This part takes a motor's torque to the spring coupling of a robot's index finger. It sits on a shaft that turns independently for the other fingers. Three a year.

Heights are from the deck's top face.
- The shaft is 2.99 mm in diameter. Its bearing is flush with the deck, and its inner ring is 4.3 mm across.
- The motor's pinion has module 0.5 and 17 teeth, from 0.4 to 3.9 mm, on a centre distance of 13.25 mm. The ratio is 36:17.
- A torsion spring of 1.3 mm wire, with a mean coil radius of 5.2 mm, needs 6.2 mm between its seats. The upper seat, on the pulley, is at 13.9 mm. Each end of the spring has a leg along the axis, 5.4 mm from it, which reaches 1.4 mm into its seat, in line with the middle of the dog there.
- The pulley has a dog covering 167.5°, from 9.8 to 11.9 mm. It may turn 25° against the spring and must then be driven solidly, at 0.265 N m.

Wheel, spring seat and dog all turn together, so they are one piece. It is turned from brass C360, hobbed, and then milled at the end. Brass also runs well on the steel shaft, in a 3.05 mm bore.

The ratio asks for 36 teeth. At 0.265 N m a tooth carries 0.265 / 0.009 = 29 N, little for a 3.5 mm face.

A foot of 4.3 mm diameter stands on the bearing's inner ring alone and lifts the teeth 0.4 mm off the deck. Above the gear, a 12.6 mm flange ends at 7.7 mm, which leaves the spring its 6.2 mm. A notch 1.6 mm wide in the flange takes the spring's leg.

An 8.4 mm hub guides the coil, whose inside is 9.1 mm. Its end is cut to a dog of 167.5°: two such dogs fill 335° and leave the 25° of give. A recess from below, 2.3 mm deep, saves weight.

CAD program (build123d, mm):

```python
"""Sleeve wheel. It runs free on the shaft, stands on the bearing's inner ring, and joins a gear to the spring seat and dog of the index finger's coupling.
z = 0 is the underside of the teeth, 0.4 above the deck's top face."""

import math
from collections import namedtuple
from functools import cache
from build123d import *

def polar(radius, angle, centre=(0, 0)):
    return (centre[0] + radius * math.cos(math.radians(angle)), centre[1] + radius * math.sin(math.radians(angle)))


def heading(a, b):
    return math.degrees(math.atan2(b[1] - a[1], b[0] - a[0]))


PLAY = 0.1  # between faces that run on each other
LEAD = 0.3  # lead-in chamfer
PIN_BORE = 3.05
MODULE, BACKLASH, ROOT_FILLET = 0.5, 0.02, 0.06  # each gear is thinned by BACKLASH: 0.08 modules a mesh
SMALL, LARGE = 20, 25  # teeth in the digits
WHEEL = 36
PALM_FACE = 3.5
PULLEY_D = 11
LANE = 1.2
RIM_H = 0.8


def centres(a, b):
    return MODULE * (a + b) / 2


IDLER_RISE = 1  # lifts a long finger's large idlers off the front wall
LONG_STEP = math.sqrt(centres(SMALL, LARGE) ** 2 - IDLER_RISE ** 2)
FIRST_L, LONG_FIRST_L = 4 * centres(SMALL, SMALL), 4 * LONG_STEP
THUMB_FIRST_L = 2 * centres(LARGE, LARGE) + centres(SMALL, LARGE)
FINGER_PITCH, LITTLE_Z = 23, 7
THUMB_Z = 72.5
Digit = namedtuple("Digit", "z back lengths heading middle tip")
DIGITS = {"index": Digit(LITTLE_Z + 3 * FINGER_PITCH, 1, (FIRST_L, 25, 26), -5, 25, 20),
          "middle": Digit(LITTLE_Z + 2 * FINGER_PITCH, 1, (LONG_FIRST_L, 29, 26), -40, 29, 23),
          "ring": Digit(LITTLE_Z + FINGER_PITCH, 1, (LONG_FIRST_L, 25, 26), -48, 23, 18),
          "little": Digit(LITTLE_Z, 1, (FIRST_L, 21, 21), -64, 11, 9),
          "thumb": Digit(THUMB_Z, -1, (THUMB_FIRST_L, 36, 27.5), -41, 29, 14)}
ROPE_Z = 8.2
COUPLING_GIVE = 25
FLANGE_D, FLANGE_T = PULLEY_D + 2 * RIM_H, 2.6
HUB_D, HUB_H, DOG_H = 8.4, 2, 2.1
DOG_ANGLE = (360 - COUPLING_GIVE) / 2
NOTCH_W, NOTCH_R, NOTCH_DEPTH = 1.6, 4.6, 1.5
COIL_ROOM = 2 * HUB_H + DOG_H + PLAY
COLLAR_T = round(FINGER_PITCH - 2 * (LANE + FLANGE_T + COIL_ROOM), 1)  # the little and the ring finger share one collar
COUPLING_L = LANE + FLANGE_T + COIL_ROOM + COLLAR_T  # from the collar's back to the middle between the lanes
SPACER_D = 4.3
DECK_T = 3
UPPER_DECK_Z = 63.5
DECK_TOP = UPPER_DECK_Z + DECK_T
SLEEVE_Z = 66.9
LOW_HUB, WHEEL_WEB, WHEEL_RIM = 7.5, 1.2, 2.2


def outward(a, b):
    """The heading of the normal on the tangent from one circle (x, y, r) to the next."""
    return heading(a, b) - math.degrees(math.acos((a[2] - b[2]) / math.dist(a[:2], b[:2])))


def wrap(*circles):
    """The outline round circles (x, y, r), taken anticlockwise; r = 0 is a corner, r < 0 a hollow."""
    normals = [outward(a, b) for a, b in zip(circles, circles[1:] + circles[:1])]
    with BuildSketch() as sketch:
        with BuildLine():
            for k, here in enumerate(circles):
                after, r = circles[(k + 1) % len(circles)], here[2]
                if r:
                    turn = (normals[k] - normals[k - 1]) % 360 - (360 if r < 0 else 0)
                    ThreePointArc(*(polar(r, normals[k - 1] + turn * part, here) for part in (0, 0.5, 1)))
                Line(polar(r, normals[k], here), polar(after[2], normals[k], after))
        make_face()
    return sketch.sketch


def rounded(*corners):
    """A polygon (x, y, r), taken anticlockwise, with a radius at each corner."""
    circles = []
    for k, corner in enumerate(corners):
        way_in = heading(corners[k - 1], corner)
        turn = (heading(corner, corners[(k + 1) % len(corners)]) - way_in + 180) % 360 - 180
        r = math.copysign(corner[2], turn)
        circles.append((*polar(r / math.cos(math.radians(turn / 2)), way_in + turn / 2 + 90, corner), r))
    return wrap(*circles)


def box(x0, y0, x1, y1, r=0):
    return rounded((x0, y0, r), (x1, y0, r), (x1, y1, r), (x0, y1, r))


def circle(d):
    with BuildSketch() as sketch:
        Circle(d / 2)
    return sketch.sketch


def pad(sketch, start, end, plane=Plane.XY, mode=Mode.ADD):
    extrude(plane.offset(start) * sketch, end - start, dir=plane.z_dir, mode=mode)


def pocket(sketch, start, end, plane=Plane.XY):
    pad(sketch, start, end, plane, Mode.SUBTRACT)


def profile(*points):
    """Half a section (diameter, z), to be revolved about z."""
    with BuildSketch(Plane.XZ) as sketch:
        Polygon(*[(d / 2, z) for d, z in points], align=None)
    return sketch.sketch


def turned(*points):
    revolve(profile(*points), Axis.Z)


def hole(d, at, depth, way=(0, 0, -1), lead=0.0, core=None):
    """A hole from the point at; lead chamfers its mouth, and core is the (diameter, depth) of the pilot below a thread."""
    mouth = [(d + 2 * lead, 0), (d, lead)] if lead else [(d, 0)]
    floor = [(core[0], depth), core, (0, core[1])] if core else [(0, depth)]
    plane = Plane(origin=at, z_dir=way)
    revolve(plane.location * profile((0, 0), *mouth, (d, depth), *floor), Axis(at, way), mode=Mode.SUBTRACT)


def half_tooth(teeth, radius, backlash, module=MODULE):
    """Half the angle of a 20 degree involute tooth at that radius."""
    pitch = module * teeth / 2
    involute = lambda r: math.tan(a := math.acos(min(1, pitch * math.cos(math.radians(20)) / r))) - a
    return math.degrees((math.pi * module / 2 - backlash) / (2 * pitch) + involute(pitch) - involute(radius))


@cache
def gear(teeth, backlash=BACKLASH):
    pitch = MODULE * teeth / 2
    root, tip = pitch - 1.25 * MODULE, pitch + MODULE
    flank = lambda side, middle: [polar(r, middle + side * (half_tooth(teeth, r, backlash) + math.degrees(ROOT_FILLET / r) * (r == root))) for r in (root, pitch, tip)]
    with BuildSketch() as sketch:
        with BuildLine():
            for k in range(teeth):
                rising, falling, after = flank(-1, 360 * k / teeth), flank(1, 360 * k / teeth), flank(-1, 360 * (k + 1) / teeth)
                ThreePointArc(*rising)
                Line(rising[2], falling[2])
                ThreePointArc(*falling[::-1])
                Line(falling[0], after[0])
        make_face()
    return sketch.sketch


def bore_from_below(d, low, top):
    hole(d, (0, 0, low), top - low, (0, 0, 1), LEAD)


def wheel_recess(teeth, hub=LOW_HUB):
    return circle(MODULE * teeth - 2 * WHEEL_RIM) - circle(hub)


def dog_room():
    return wrap((0, 0, 0), (*polar(6, DOG_ANGLE / 2), 0), (-6, 6, 0), (-6, -6, 0), (*polar(6, -DOG_ANGLE / 2), 0))


def leg_notch():
    return box(NOTCH_R, -NOTCH_W / 2, 8.5, NOTCH_W / 2, NOTCH_W / 2 - 0.02)


def dog(z, way=1):
    """On a flange whose face is at z, and looks up or down: a hub that is cut to a dog, and the notch for the spring's leg."""
    shoulder, end = z + way * HUB_H, z + way * (HUB_H + DOG_H)
    pad(circle(HUB_D), *sorted((z, end)))
    pocket(dog_room(), *sorted((shoulder, end)))
    pocket(leg_notch(), *sorted((z - way * NOTCH_DEPTH, z)))


foot, flange = DECK_TOP - SLEEVE_Z, DIGITS["index"].z + ROPE_Z - COUPLING_L + COLLAR_T - SLEEVE_Z
with BuildPart() as part:
    pad(gear(WHEEL), 0, PALM_FACE)
    turned((0, foot), (SPACER_D, foot), (SPACER_D, 0), (FLANGE_D, 0), (FLANGE_D, flange), (0, flange))
    pocket(wheel_recess(WHEEL, SPACER_D + 1), 0, PALM_FACE - WHEEL_WEB)
    dog(flange)
    bore_from_below(PIN_BORE, foot, flange + HUB_H + DOG_H)

result = part.part
```
